Two heavy pivots in a robot's linkage are each held by one M20 screw of class 12.9, pulled to 160 kN. The screw enters the end of a 50 mm pin, and the pin lies 2 mm below the face of the part that holds it. We need the piece between the screw's head and that face.

The head is 30 mm across. The seat has a 50 mm bore; it is 80 mm wide on one pivot and wider on the other. The screw is 50 mm long and needs at least 30 mm of thread in the pin, which leaves up to 18 mm for your piece. It sits indoors in dust and coolant mist. Make it the same for both pivots: 120 a year.

The piece has to bridge a 50 mm hole under 160 kN, so it is a thick plate and not a standard washer. I make it 90 mm across and 16 mm thick, with a 22 mm hole.

If it rests on the bore's edge, the bending across it is about 210 MPa. At 10 mm thickness this would be 540 MPa, beyond the yield of C45. At 16 mm, the screw still has 32 mm in the pin.

Under the head, the pressure is 160,000 / 291 = 550 MPa, which would mark mild steel; hence C45. On the narrower seat it is only 52 MPa. A plain turned disc needs no top or bottom, and its edges have a 0.5 mm chamfer.

The part in CadQuery (millimetres):

```python
"""Link washer."""

import cadquery as cq

LEAD_IN = 0.5
CLEAR = {3: 3.4, 4: 4.5, 5: 5.5, 6: 6.6, 8: 9, 10: 11, 12: 13.5, 16: 17.5, 20: 22}  # ISO 273 medium
LINK_WASHER_T = 16


def make_link_washer():
    return (
        cq.Workplane("XY")
        .circle(90 / 2)
        .circle(CLEAR[20] / 2)
        .extrude(LINK_WASHER_T)
        .edges("%CIRCLE")
        .chamfer(LEAD_IN)
    )


result = make_link_washer()
```
